In a robot's wrist, three equal spur gears pass the drive down one side. I need the outer two, which are identical. Zero is the face of the ball bearing that each one sits against; its inner ring is 23.6 mm across and its outer ring begins at 33 mm. The shaft is 15.011 mm with a key 5 mm wide, its top 9.5 mm from the axis, and a circlip groove starting at 20 mm. The middle gear has 30 straight teeth of module 2, 20°, cut 0.10 mm thin, from 2 to 18 mm, on an axis 60 mm away. Screw heads stand up to 4 mm high from 33.5 mm radius outward, and a cover closes the space at 24 mm.

Peak torque is 37 N m, reversing, at 1,800 rpm in grease. A reducer of 57 follows. 2,000 a year.

Equal gears 60 mm apart at module 2 mean 30 teeth and a 64 mm tip circle, which passes the screw heads by 1.5 mm. The teeth run from 2 to 18 mm, level with the middle gear's. A 26 mm hub stands 2 mm out on both sides. It touches the bearing's inner ring without reaching the outer one, and its far end meets the circlip at 20 mm.

At peak, 37/0.03 = 1,230 N acts on a tooth, about 108 MPa at the root. Case-hardened 16MnCr5 takes that reversing and resists wear. The teeth are hobbed before hardening, 0.10 mm thin to allow for distortion. With the middle gear's 0.10 mm that makes 0.20 mm of backlash in each mesh; behind a reducer of 57 it hardly shows.

The bore is ground to 14.985 mm for a light press on the shaft, and a broached keyway secures it.

The model, in CadQuery:

```python
"""Cheek gear."""

import math
import cadquery as cq

NIP = 0.015  # a pressed gear's bore is so much under size
LEAD = 0.5  # lead-in chamfer
KEY_PLAY = 0.2

module, teeth = 2, 30
face = (2, 18)  # from, to
span = (0, 20)
hub = 26
shaft, key_width, key_height, sunk = 15, 5, 5, 3
key_top = shaft / 2 - sunk + key_height

pitch = module * teeth / 2
root, tip = pitch - 1.25 * module, pitch + module


def polar(radius, angle):
    return radius * math.cos(math.radians(angle)), radius * math.sin(math.radians(angle))


def turned():
    """The turned blank, its square outer corners chamfered."""
    bore, boss = (shaft - NIP) / 2, hub / 2
    (z0, z1), (f0, f1) = span, face
    return (
        cq.Workplane("XZ")
        .polyline([
            (bore + LEAD, z0), (boss - LEAD, z0), (boss, z0 + LEAD), (boss, f0),
            (tip - LEAD, f0), (tip, f0 + LEAD), (tip, f1 - LEAD), (tip - LEAD, f1),
            (boss, f1), (boss, z1 - LEAD), (boss - LEAD, z1), (bore + LEAD, z1),
            (bore, z1 - LEAD), (bore, z0 + LEAD),
        ])
        .close()
        .revolve(360, (0, 0, 0), (0, 1, 0))
    )


# What this gear's teeth are thinned by: its share of the running play, and room for what the quench distorts and grows.
backlash = round(0.025 * module + 0.03 + 0.0004 * module * teeth, 2)


def half_tooth(radius):
    """Half the angle, in degrees, of a 20 degree involute tooth at a radius."""
    pressure = math.radians(20)
    angle = math.acos(min(1, pitch * math.cos(pressure) / radius))
    return math.degrees((math.pi * module / 2 - backlash) / (2 * pitch) + math.tan(pressure) - pressure - math.tan(angle) + angle)


def tooth_gap(foot, flank):
    """The gap between two teeth, about the x axis, from its root corner and three points of its flank."""
    other = lambda p: (p[0], -p[1])
    over = (flank[-1][0] + 1, flank[-1][1])
    return (
        cq.Workplane("XY", origin=(0, 0, face[0]))
        .moveTo(*flank[0])
        .threePointArc(flank[1], flank[2])
        .lineTo(*over)
        .lineTo(*other(over))
        .lineTo(*other(flank[2]))
        .threePointArc(other(flank[1]), other(flank[0]))
        .lineTo(*other(foot))
        .lineTo(*foot)
        .close()
        .extrude(face[1] - face[0])
    )


start = max(root, pitch * math.cos(math.radians(20)))
flank = [polar(r, 180 / teeth - half_tooth(r)) for r in (start, (start + tip) / 2, tip + 0.2)]
foot = polar(root, 180 / teeth - half_tooth(root))

gap = tooth_gap(foot, flank).val()
gaps = (
    cq.Workplane("XY")
    .polarArray(0, 180 / teeth, 360, teeth)
    .eachpoint(lambda loc: gap.moved(loc), useLocalCoordinates=True)
)
keyway = cq.Workplane("XY", origin=(0, 0, span[0])).box(
    key_top + KEY_PLAY, key_width, span[1] - span[0], centered=(False, True, False)
)

result = turned().cut(gaps).cut(keyway)
```
